- Job: the foundation of a benchtop machine. It carries a lift-off tray in front and a tall head with a cantilever arm at the rear.
- Datum: centre of the footprint; x right, y rearward, in mm.
- Four rubber feet, M5, at (±135, ±190). A thin closing plate, M4, at (±166.5, -204) and (±166.5, 115).
- Tray: 350 x 368, centred at y = -54, located by two M5 screw heads at (±166.5, -204).
- Head: 350 x 112, centred at y = 188. Four M5 x 80 bolts from below at (±158, 166) and (±158, 210) must stand 66.5 above the top face. Two 4 mm dowels at (±115, 236).
- Two M8 set screws at (±169, 166) push up to level the head.
- Load: 100 N down at y = -216, anywhere from x = -113 to 113 as the arm slides, carried by the head. Its left and right side plates take two of the bolts each.
- Room: 400 x 520, 35 high. Solvent drips.
- 300 a year.

The tip load pries the head up about its front bolts: 100 × 382 / 44 = 870 N on the two rear bolts. With the arm at the end of its travel, the nearer one takes 870 × (158 + 113) / 316 = 746 N. The base therefore needs solid metal round the bolts and little elsewhere. Sand casting in A356 gives that in one piece, and 300 a year doesn't justify a die.

The outside is 360 x 500 x 30, with a 5 mm deck and a rim 5 mm thick at the sole. Three 4 mm cross ribs stiffen the deck. Bosses for the bolts and the closing plate lean on the rim, so they feed its wall directly.

The head bolts' pads stop short of the sole. Their spot-faced seats lie 13.5 below the top face, which leaves exactly 66.5 of an 80 mm bolt above it. The same pads give the M8 levelling screws a long thread. The outside has 1° of draft and the pockets 2°. Powder coat covers the casting, and the seats are machined.

The model, in CadQuery:

```python
"""Base."""

import math
import cadquery as cq

FOOT_PITCH = (270, 380)
BASE_W, BASE_D, BASE_H, BASE_R, BASE_EDGE = 360, 500, 30, 21, 4
CAST_WALL, CAST_DRAFT, POCKET_DRAFT, CAST_FILLET = 5, 1, 2, 3
BOSS_D, RIB_T, RIB_Y, PAD_H, SPOT_FACE = 14, 4, (-120, -25, 70), 10, 1.5
BOTTOM_REAR = 115
BOLT_ACCESS = 11
LOCATOR_X, LOCATOR_Y = 166.5, -204
RISER_Y = 188
PILLAR_PITCH = (316, 44)
DOWEL_AT = (115, 48)
DOWEL_D = 4
LEVEL_OUT = 11
LEVEL_D = 8
DOWEL_HOLE = DOWEL_D - 0.03
TAPS = {2: (0.4, 1.6), 3: (0.5, 2.5), 4: (0.7, 3.3), 5: (0.8, 4.2), 6: (1, 5), 8: (1.25, 6.8)}
CLEAR = {2: 2.2, 3: 3.4, 4: 4.5, 5: 5.5}
POINT = math.tan(math.radians(31))
UP = 1
DOWN = -1


def tapped(points, z, way, thread, depth):
    """The tools for tapped holes at those points of a face at z, which looks up or down."""
    pitch, core = TAPS[thread]
    r, end = core / 2, depth + 3 * pitch
    outline = [(0, 0), (thread / 2, 0), (thread / 2, -depth), (r, -depth), (r, -end), (0, -end - r * POINT)]
    tool = (
        cq.Workplane("XZ")
        .polyline([(x, way * y) for x, y in outline])
        .close()
        .revolve(360, (0, 0), (0, 1))
        .val()
    )
    return cq.Workplane(origin=(0, 0, z)).pushPoints(points).eachpoint(lambda loc: tool.moved(loc), True)


def grid(pitch, about=(0, 0)):
    return [(about[0] + i * pitch[0] / 2, about[1] + j * pitch[1] / 2) for j in (-1, 1) for i in (-1, 1)]


def pair(x, y):
    return [(-x, y), (x, y)]


FEET, PILLARS = grid(FOOT_PITCH), grid(PILLAR_PITCH)
LOCATORS = pair(LOCATOR_X, LOCATOR_Y)
BOTTOM_SCREWS = LOCATORS + pair(LOCATOR_X, BOTTOM_REAR)
HEAD_BOLTS = [(x, RISER_Y + y) for x, y in PILLARS]
LEVELLERS = pair(HEAD_BOLTS[1][0] + LEVEL_OUT, HEAD_BOLTS[1][1])  # they lift the head beside its front bolts, and take the same key from below as those bolts
PAD_Z = BASE_H - CAST_WALL - PAD_H
BASE_DOWELS = [(x, RISER_Y + y) for x, y in pair(*DOWEL_AT)]


def cast_block(w, d, r, h, edge):
    """The outside of a cast deck."""
    outline = cq.Sketch().rect(w, d).vertices().fillet(r)
    return cq.Workplane().placeSketch(outline).extrude(h, taper=CAST_DRAFT).faces(">Z").edges().fillet(edge)


def cast_hollow(w, d, r, depth, side_bosses, ribs=()):
    """The room under a cast deck: inside the rim, less ribs and the bosses that lean on the rim."""
    straight = d / 2 - r - 1  # the rim's round corners lie beyond this y
    cells = (
        cq.Sketch()
        .rect(w - 2 * CAST_WALL, d - 2 * CAST_WALL)
        .vertices()
        .fillet(r - CAST_WALL)
        .reset()
        .push([(x + math.copysign(BOSS_D, x), y) for x, y in side_bosses])
        .rect(3 * BOSS_D, BOSS_D, mode="s")
        .reset()
        .push([(0, y) for y in ribs])
        .rect(w, RIB_T, mode="s")
        .reset()
        .vertices(cq.selectors.BoxSelector((-w, -straight, -1), (w, straight, 1)))
        .fillet(CAST_FILLET + 2)
    )
    return (
        cq.Workplane()
        .placeSketch(cells)
        .extrude(depth, taper=POCKET_DRAFT)
        .faces(">Z")
        .edges()
        .fillet(CAST_FILLET)
    )


def cast_boss(d, height):
    """A drafted boss that hangs from a deck at z = 0, with its fillet."""
    root = d / 2 + height * math.tan(math.radians(POCKET_DRAFT))
    return (
        cq.Workplane("XZ")
        .polyline([(0, -height), (d / 2, -height), (root, 0), (root + CAST_FILLET, 0), (root + CAST_FILLET, 1), (0, 1)])
        .close()
        .revolve(360, (0, 0), (0, 1))
        .edges(cq.selectors.RadiusNthSelector(1))
        .fillet(min(CAST_FILLET, height) - 0.2)
    )


def base_casting():
    depth = BASE_H - CAST_WALL
    foot_boss = cast_boss(BOSS_D, depth).val()
    feet = cq.Workplane(origin=(0, 0, depth)).pushPoints(FEET).eachpoint(lambda loc: foot_boss.moved(loc), True)
    return (
        cast_block(BASE_W, BASE_D, BASE_R, BASE_H, BASE_EDGE)
        # The bosses of the head bolts stop short of the sole, as pads
        .cut(cast_hollow(BASE_W, BASE_D, BASE_R, depth, BOTTOM_SCREWS + HEAD_BOLTS, ribs=RIB_Y))
        .cut(cast_hollow(BASE_W, BASE_D, BASE_R, PAD_Z, BOTTOM_SCREWS, ribs=RIB_Y))
        .union(feet)
    )


top = cq.Workplane(origin=(0, 0, BASE_H))
spot_faces = cq.Workplane(origin=(0, 0, PAD_Z)).pushPoints(HEAD_BOLTS).circle(BOLT_ACCESS / 2).extrude(SPOT_FACE)

base = (
    base_casting()
    .cut(spot_faces)
    .cut(tapped(FEET, 0, DOWN, 5, 9))
    .cut(tapped(BOTTOM_SCREWS, 0, DOWN, 4, 8.5))
    .copyWorkplane(top)
    .pushPoints(HEAD_BOLTS)
    .hole(CLEAR[5])
    .cut(tapped(LEVELLERS, BASE_H, UP, LEVEL_D, BASE_H - PAD_Z + 2.5))
    .cut(tapped(LOCATORS, BASE_H, UP, 5, 9.5))
    .copyWorkplane(top)
    .pushPoints(BASE_DOWELS)
    .cskHole(DOWEL_HOLE, DOWEL_HOLE + 2 * 0.3, 90, CAST_WALL)
)

result = base
```
